Each side of a toy tank needs an endless track that a child can put on without tools. 100,000 a year, for floors indoors.

The track runs on two wheels:
- axles 137 mm apart, adjustable by 1.5 mm each way; bearings and mounts give way by about 0.45 mm;
- wheel radius 25.5 mm, crowned across at 30 mm radius;
- eight paddles per wheel, 10 mm wide, centred, with a thin ring between them.

It must pass 0.03 N m from the driven wheel when the tank turns on the spot, and must not walk off sideways. The gearmotors bear a pull of a few newtons, not more. A battery holder stands 14 mm inboard of the wheels' middle plane, beside the upper run. The tank weighs 3 N.

A child can stretch on a one-piece loop, so I mould it in TPE of Shore 90 A. It is shaped for axles 134 mm apart, 3 mm short. I estimate that this gives 2 N in each run. At a friction of 0.6 over half a turn, the wheel then passes about 0.07 N m, twice the need.

The track is 23 mm wide, which leaves 2.5 mm to the holder. Its 48 bars are 2.5 mm thick and arched to sit on the wheels' crown. Only four webs, 1.1 mm thick, join them, so the loop bends easily. The webs lie on one pitch line, so none is stretched more than the others round a wheel.

Two horns on each bar flank the paddles with 0.3 mm a side and keep the track on in a turn.

It is moulded round a mandrel that also forms the windows between the bars, and is stretched off it.

The model, in FreeCAD:

```python
"""Track. One loop of TPE, Shore 90 A, round both wheels, whose axles are along z. It is moulded with straight runs, not as a round ring"""

import math
import FreeCAD as App
import Part
from FreeCAD import Vector

DRAFT = 1.0
WHEEL_R = 25.5
PADDLE_W = 10
TRACK_W, TRACK_T, CROWN_R, BARS, BAR_GAP = 23, 2.5, 30, 48, 4.2
GUIDE_Y, GUIDE_W, EDGE_WEB_W, HORN_R = PADDLE_W / 2 + 0.3, 1.7, 1.5, 22.5  # the inner webs and their horns flank the paddles
WEB_R, WEB_T, WEB_SLOPE = 24.1, 1.1, 3  # all four webs lie on one pitch line, but for their draft
FRONT_X = -74.5
REAR_X = 62.5
WHEELBASE = REAR_X - FRONT_X
STRETCH = 3  # play takes 0.45 of it, and track and chassis give 1.3 mm a newton: each run pulls with 2 N
TRACK_RUN = WHEELBASE - STRETCH
SIDES = (-1, 1)
Z_AXIS = Vector(0, 0, 1)


def lean(height, degrees=DRAFT):
    return abs(height) * math.tan(math.radians(degrees))


def crown(across, lift=0.0):
    """Radius of the wheel's crowned tread, or of a face of the track that lies so far above it."""
    return WHEEL_R - CROWN_R + math.sqrt((CROWN_R + lift) ** 2 - across**2)


def web(across, lift=0.0):
    """Radius of the webs' inner faces, or of a face so far above them."""
    return WEB_R + lift - lean(abs(across) - GUIDE_Y, WEB_SLOPE)


def track_section():
    """Through a bar: an arch that lies on the wheel's tread, with a horn at each side of the paddles."""
    half, outer = TRACK_W / 2, GUIDE_Y + GUIDE_W

    def point(radius, across):
        return Vector(-TRACK_RUN / 2, radius, across)

    def arc(start, end, lift=0.0):
        return Part.Arc(*[point(crown(y, lift), y) for y in (start, (start + end) / 2, end)]).toShape()

    def side(s):
        return Part.makeLine(point(crown(half), s * half), point(crown(half, TRACK_T), s * half))

    def horn(s):
        corners = [(crown(GUIDE_Y), GUIDE_Y), (WEB_R - 0.5, GUIDE_Y), (HORN_R, GUIDE_Y + 0.4), (HORN_R, outer), (crown(outer), outer)]
        return Part.makePolygon([point(r, s * y) for r, y in corners[::s]]).Edges

    edges = [side(-1), arc(-half, -outer)] + horn(-1) + [arc(-GUIDE_Y, GUIDE_Y)] + horn(1)
    edges += [arc(outer, half), side(1), arc(half, -half, TRACK_T)]
    return Part.Face(Part.Wire(edges))


def track_stations():
    """The place of each gap between two bars: on the line through the axles, with x turned outward."""
    radius = WEB_R + WEB_T / 2
    half_loop = TRACK_RUN + math.pi * radius
    for k in range(BARS):
        half, run = divmod(2 * half_loop * k / BARS + BAR_GAP, half_loop)
        angle = math.degrees(max(run - TRACK_RUN, 0) / radius) - 90
        along = App.Placement(Vector(min(run, TRACK_RUN) - TRACK_RUN / 2, 0, 0), App.Rotation(Z_AXIS, angle))
        yield App.Placement(Vector(0, 0, 0), App.Rotation(Z_AXIS, 180 * half)) * along


gap = Part.makeBox(4 * TRACK_T, BAR_GAP, TRACK_W + 2, Vector(WHEEL_R - 2 * TRACK_T, -BAR_GAP / 2, -TRACK_W / 2 - 1))
webs = []
for inner, outer in ((GUIDE_Y, GUIDE_Y + GUIDE_W), (TRACK_W / 2 - EDGE_WEB_W, TRACK_W / 2)):  # the webs stay
    for s in SIDES:
        points = [Vector(web(y, lift), -BAR_GAP, s * y) for y, lift in ((outer, 0), (inner, 0), (inner, WEB_T), (outer, WEB_T))]
        webs.append(Part.Face(Part.makePolygon(points + points[:1])).extrude(Vector(0, 2 * BAR_GAP, 0)))
gap = gap.cut(webs)

# the horns taper
depth = GUIDE_Y + GUIDE_W + 0.5
points = [
    Vector(WEB_R - 0.3, -BAR_GAP / 2, -depth),
    Vector(WEB_R - 0.3, BAR_GAP / 2, -depth),
    Vector(HORN_R - 1, BAR_GAP / 2 + 1.2, -depth),
    Vector(HORN_R - 1, -BAR_GAP / 2 - 1.2, -depth),
]
taper = Part.Face(Part.makePolygon(points + points[:1])).extrude(Vector(0, 0, 2 * depth))
gap = gap.fuse(taper).removeSplitter()

section = track_section()
straight = section.extrude(Vector(TRACK_RUN, 0, 0))
bend = section.revolve(Vector(-TRACK_RUN / 2, 0, 0), Z_AXIS, 180)
others = [part.rotated(Vector(0, 0, 0), Z_AXIS, 180) for part in (straight, bend)]
track = straight.multiFuse([bend] + others).removeSplitter()
track = track.cut([gap.transformed(place.toMatrix()) for place in track_stations()]).removeSplitter()

result = track
Part.show(result)
```
